- Drives a robot hand's hollow shaft from a toothed belt, 1:1 from a 36-tooth pulley. 5MGT belt, 9 wide, without backlash. Torque 2.7 N m, 5.4 at peak.
- Datum: lower face of the inner ring of a 17 x 23 x 4 bearing; distances run downward along the shaft. The ring's face is 18.9 across. The bearing's outer ring, 21.1 inside, ends at the same level and turns separately.
- Shaft 17 mm, with a 3 x 3 x 12 key from 2.5 to 14.5, sunk 2.2. Thread M17 x 1 from 15.5 to 21.5, for a lock nut 26 across and 4 high. The nut must clamp the bearing ring through this part.
- Another pulley surrounds the shaft from 0 to 9.5, with a 21.5 bore, and turns separately.
- Belt's middle at 15.5.
- A fixed plate's top lies at 22. A 6 mm stop pin stands 5 above it at 20.5 radius, and can float 45° either way.
- The hand turns ±190° and must stop 3° beyond. 200 a year.

Three jobs share 21 mm of length. A slim hub, 20.8 mm across, passes through the neighbouring pulley with 0.35 mm all round and bears on the inner ring. Below it the toothed rim is 11 mm wide for the 9 mm belt. A recess 30 across and 4 deep takes the lock nut flush.

The pin floats 45°, so its groove in the underside runs 193 - 45 = 148° either way. It is 6.5 wide and 4.2 deep, and leaves over 2 mm of wall to the nut's recess and to the tooth roots.

The tooth gaps are 3 mm wide and leave the belt no play. At peak the key carries 5.4 / 0.0085 = 635 N on about 7 mm² of hub, some 90 MPa, which 6061 bears. The thin spot is 0.9 mm of hub at the keyway's corners.

It is turned from bar; teeth and groove are milled and the keyway is broached.

The part in CadQuery (millimetres):

```python
"""Inner pulley. z points up along the shaft, and the bearing ring's lower face is at z = 30."""

import math
import cadquery as cq

INNER_BEARING_BORE = 17  # 6703
BELT_PITCH = 5
PITCH_LINE = 0.57
TIGHT_GAP_WIDE, TIGHT_GAP_DEEP = 3, 1.95  # 5MGT, leaves the belt's tooth no play
LID = 2
LID_GAP = 0.2
WRIST_SWING = 190
STOP_BEYOND = 3
STOP_PLAY = 0.5
UPPER_STOP_RADIUS, UPPER_STOP_D = 20.5, 6
UPPER_STOP_LENGTH, UPPER_STOP_SUNK = 10, 5
UPPER_STOP_FLOATS = 45
WRIST_TEETH = 36
WRIST_PULLEY = 11
WRIST_PULLEY_Z = (20.5, 9)
OUTER_SHAFT_Z = (30, 75)
INNER_HUB = 20.8
WRIST_NUT = (26, 4)
KEY = 3
KEY_SUNK = 2.2
STOP_PLATE_Z = (LID, 8)


def polar(radius, angle):
    return radius * math.cos(math.radians(angle)), radius * math.sin(math.radians(angle))


def arc_slot(plane, width, radius, half, toward=0):
    inner, outer = radius - width / 2, radius + width / 2
    first, last = toward - half, toward + half
    return (
        plane.moveTo(*polar(outer, first))
        .threePointArc(polar(outer, toward), polar(outer, last))
        .tangentArcPoint(polar(inner, last), relative=False)
        .threePointArc(polar(inner, toward), polar(inner, first))
        .tangentArcPoint(polar(outer, first), relative=False)
        .close()
    )


def stop_groove(toward, level, gap):
    """Under the turning part, whose underside is at that level and so far over the face that carries the dog."""
    travel = WRIST_SWING + STOP_BEYOND - UPPER_STOP_FLOATS
    half = travel - math.degrees(STOP_PLAY / 2 / UPPER_STOP_RADIUS)
    plane = cq.Workplane("XY", origin=(0, 0, level))
    return arc_slot(plane, UPPER_STOP_D + STOP_PLAY, UPPER_STOP_RADIUS, half, toward).extrude(
        UPPER_STOP_LENGTH - UPPER_STOP_SUNK - gap + LID_GAP
    )


def tip_radius(teeth):
    return teeth * BELT_PITCH / (2 * math.pi) - PITCH_LINE


def grooves(teeth, wide, deep, z, height):
    """The tooth gaps of a pulley."""
    return (
        cq.Workplane("XY", origin=(0, 0, z))
        .polarArray(tip_radius(teeth) - deep + wide / 2 + 1, 0, 360, teeth)
        .slot2D(2 + wide, wide)
        .extrude(height)
    )


KEYWAY_TO = INNER_BEARING_BORE / 2 - KEY_SUNK + KEY + 0.1
LEAD = 0.3
BOTTOM, TOP = WRIST_PULLEY_Z[1], OUTER_SHAFT_Z[0]
SHOULDER = BOTTOM + WRIST_PULLEY
RECESS_TOP = BOTTOM + WRIST_NUT[1]
TIP_R = tip_radius(WRIST_TEETH)
HUB_R = INNER_HUB / 2
BORE_R = (INNER_BEARING_BORE + 0.03) / 2
RECESS_R = (WRIST_NUT[0] + 4) / 2

# Half section, with its outer corners chamfered
INNER_PULLEY = [
    (TIP_R - LEAD, BOTTOM),
    (TIP_R, BOTTOM + LEAD),
    (TIP_R, SHOULDER - LEAD),
    (TIP_R - LEAD, SHOULDER),
    (HUB_R, SHOULDER),
    (HUB_R, TOP - LEAD),
    (HUB_R - LEAD, TOP),
    (BORE_R + LEAD, TOP),
    (BORE_R, TOP - LEAD),
    (BORE_R, RECESS_TOP + LEAD),
    (BORE_R + LEAD, RECESS_TOP),
    (RECESS_R, RECESS_TOP),
    (RECESS_R, BOTTOM + LEAD),
    (RECESS_R + LEAD, BOTTOM),
]

keyway = cq.Workplane("XY", origin=(0, 0, BOTTOM)).box(KEYWAY_TO, KEY, TOP - BOTTOM, centered=(False, True, False))

pulley = (
    cq.Workplane("XZ")
    .polyline(INNER_PULLEY)
    .close()
    .revolve(360, (0, 0, 0), (0, 1, 0))
    .cut(grooves(WRIST_TEETH, TIGHT_GAP_WIDE, TIGHT_GAP_DEEP, BOTTOM, WRIST_PULLEY))
    .cut(keyway)
    .cut(stop_groove(180, BOTTOM, BOTTOM - STOP_PLATE_Z[1]))
)

result = pulley
```
